Cross member of a drone's landing gear. It carries one leg at each end and is the gear's only spring.

- Datum: its middle, x along it.
- Held in 8 mm reamed sleeves under the hub, which support it out to x 37.5 and −41.
- Legs hang on 8 mm reamed sleeves that run from x ±88 to ±116. Each foot stands at x ±162 and 52 mm ahead of the boom; treat the leg as stiff. A skid ties each foot to the one behind it, which keeps the twist off the boom.
- M3 cone-point set screws fix it: at x 25 and −37 from straight ahead, and at x ±95 from ahead, 10.7° above level.
- Touchdown at 2 m/s: 1.2 J upward at each foot, or 1.6 J with full payload. It should spring back.
- 2,000 a year.

The sleeves fix the outside, so 5/16 inch (7.94 mm) drawn tube is sawn to 265 mm. What remains to choose is wall and alloy.

With a 1.9 mm wall the foot yields about 12 N/mm. 1.2 J then gives about 170 N, and 170 x 124.5 mm / 45.5 mm³ is 465 MPa. Only a strong alloy survives that: 7075-T6 yields at about 500. A 0.9 mm wall would be softer but reach 560 MPa.

The 1.6 J case is missed. It gives about 540 MPa, and even a solid rod would see 520, so full-payload landings must stay below about 1.85 m/s.

The set screws get drilled spots, 2 mm across and 1 mm deep at the point, which hold the tube along and about its axis. They lie on the flank, at or near the neutral axis, so the stretched side stays whole. The outer end edges are chamfered by 0.3 mm to enter the sleeves.

CAD program (OpenSCAD, mm):

```openscad
// Boom. It runs along z from one end: its middle is at z 132.5, +z is the brief's +x, -y is ahead and -x is up.

$fn = 96;

LEAD_IN = 0.3;
ROD_D = 7.938;
BOOM_WALL = 1.9;
BOOM_L = 265;
STRUT_L = 260;
TEE_X = 107;
SPLAY = 55;  // how far its foot stands out sideways
RAKE = 52;   // and lengthways
UPPER_NECK = 17;
LOWER_NECK = 9;
SPOT_D = 2;
SPOT_DEEP = 0.4;
UPPER_SET_AT = -12;
SADDLE_X = 31;
SADDLE_SET_AT = 6;
LEG = UPPER_NECK + STRUT_L + LOWER_NECK;
LEG_RISE = sqrt(LEG^2 - SPLAY^2 - RAKE^2);
eps = 0.01;

// A blind hole with its 118 degree point, along z from 0.
module drill(d, depth) {
    point = d / 2 / tan(59);
    rotate_extrude()
        polygon([[0, -eps], [d / 2, -eps], [d / 2, depth], [0, depth + point]]);
}

// A tube along z from 0, with this chamfer around the outside of both ends.
module tube(d, wall, length, outside) {
    r = d / 2;
    rotate_extrude()
        polygon([
            [r - wall, 0],
            [r - outside, 0],
            [r, outside],
            [r, length - outside],
            [r - outside, length],
            [r - wall, length]
        ]);
}

// Along the boom, and the angle around it that each faces: two for the T joints and two for the holders, all on its outer flank.
tees = [for (side = [1, -1]) [BOOM_L / 2 + side * (TEE_X + UPPER_SET_AT), atan2(-LEG_RISE, -RAKE)]];
holders = [for (side = [1, -1]) [BOOM_L / 2 + side * SADDLE_X - SADDLE_SET_AT, -90]];
spots = concat(tees, holders);

difference() {
    tube(ROD_D, BOOM_WALL, BOOM_L, LEAD_IN);
    for (spot = spots)
        translate([0, 0, spot[0]])
            rotate([0, 0, spot[1]])
                translate([ROD_D / 2, 0, 0])
                    rotate([0, -90, 0])
                        drill(SPOT_D, SPOT_DEEP);
}
```
